Hot air for a wind tunnel model's nozzles has to cross a short strut. Four of these parts carry it, two for each supply.

1. Air: 538 °C and 31 bar, up to 1.14 kg/s in each.
2. Upper end: the flat underside of a stainless plate with a 30 mm port.
3. Lower end: level, when cold, with the underside of a second plate, 264 mm below the first. The hole and the seal there are made to suit. The model's face lies 3 mm further down.
4. Centres: (±26, ±70) mm from the strut's axis. A duct of 54 mm radius stands on that axis and must not be touched.
5. The duct stays cooler, so these parts grow more than it does.
6. The year's need is four.

The part is a plain tube, fixed at the top and free at the bottom. If both ends were fixed, the duct would hold back its growth. Over 264 mm it grows about 264 × 518 × 18·10⁻⁶ = 2.5 mm, which fits in the 3 mm before the model's face.

Its bore matches the 30 mm port. At 1.14 kg/s and 13.3 kg/m³ the air moves at about 120 m/s, far below the speed of sound.

The wall is 2.5 mm. Pressure makes 3.1 × 30 / (2 × 2.5) = 19 MPa in it, against a yield of roughly 100 MPa for 304 at this heat. The 35 mm outside leaves 3.2 mm to the duct.

It is sawn square from stock tube: the top end butts on the plate and is welded all round, and the smooth outside slides in the lower seal. All four are welded on before the duct is set on the plate, since no torch reaches into the 3.2 mm beside it.

CAD program (FreeCAD, mm):

```python
"""Strut hot pipe, drawn on its own axis: z up from its lower end."""

import FreeCAD as App
import Part
from FreeCAD import Vector

SKIM = 1  # taken off a seat after welding
STRUT_HOT_PIPE = (35, 2.5)
STRUT_H = 283
STRUT_PLATE_T = 20
STRUT_SEAT = STRUT_PLATE_T - SKIM
STRUT_TOP_Z = STRUT_H - STRUT_SEAT


def ring(d, bore, length, z=0):
    base = Vector(0, 0, z)
    return Part.makeCylinder(d / 2, length, base).cut(Part.makeCylinder(bore / 2, length, base))


def pipe(size, length):
    return ring(size[0], size[0] - 2 * size[1], length)


result = pipe(STRUT_HOT_PIPE, STRUT_TOP_Z)
Part.show(result)
```
